On the side of a robot's elbow, a flat steel cover 4.8 mm thick and 120 × 82 with 5 mm corners closes the opening through which the wrist's cables are fitted. We need the seal beneath it.

From the cover's centre: the opening in the casting is 100 × 60 with 7 mm corners. Six M4 screws sit at 0 and ±54 along the length and at ±35.5 across. The casting's face is machined flat and a little larger than the cover. Nothing but the seal sets the distance between the two.

Coolant mist and oil reach it, and IP54 applies. The cover comes off whenever the wrist's cables are changed. Yearly number: 300.

Both faces are flat and stiff, so a thin seal is enough, and a thin one also lets the cover move least under its screws. NBR sheet of 1.0 mm, pressed to about 0.8, withstands the oil.

Its outline is the cover's, 120 × 82 with 5 mm corners, so the edges line up and the rubber adds no ledge that collects chips. Only the casting's own rim, about 0.8 mm wide, stands out beyond them. The inside repeats the 100 × 60 opening.

The six screw holes are 4.8 mm, which lets M4 screws pass without dragging the rubber. At the long sides 3.1 mm of rubber remains on both sides of each hole, so the seal is unbroken inside the screws. A steel-rule die cuts outline, opening and holes together.

The part in CadQuery (millimetres):

```python
"""Side gasket."""

import cadquery as cq

RUBBER = {0.8: 1.0, 1.2: 1.5, 2.7: 4.0}  # a flat gasket's gap, and the sheet that is squeezed into it; the thickest is foam

HATCH = dict(gasket=0.8)
SIDE_COVER = dict(length=120, width=82, opening=(100, 60))  # the steel cover; the seal takes its length, width and opening
SIDE_BOLTS = [(x, y) for x in (-54, 0, 54) for y in (-35.5, 35.5)]

thick = RUBBER[HATCH["gasket"]]

opening = (
    cq.Workplane("XY")
    .rect(*SIDE_COVER["opening"])
    .extrude(thick)
    .edges("|Z")
    .fillet(7)
)

result = (
    cq.Workplane("XY")
    .rect(SIDE_COVER["length"], SIDE_COVER["width"])
    .extrude(thick)
    .edges("|Z")
    .fillet(5)
    .cut(opening)
    .cut(cq.Workplane("XY").pushPoints(SIDE_BOLTS).circle(2.4).extrude(thick))
)
```
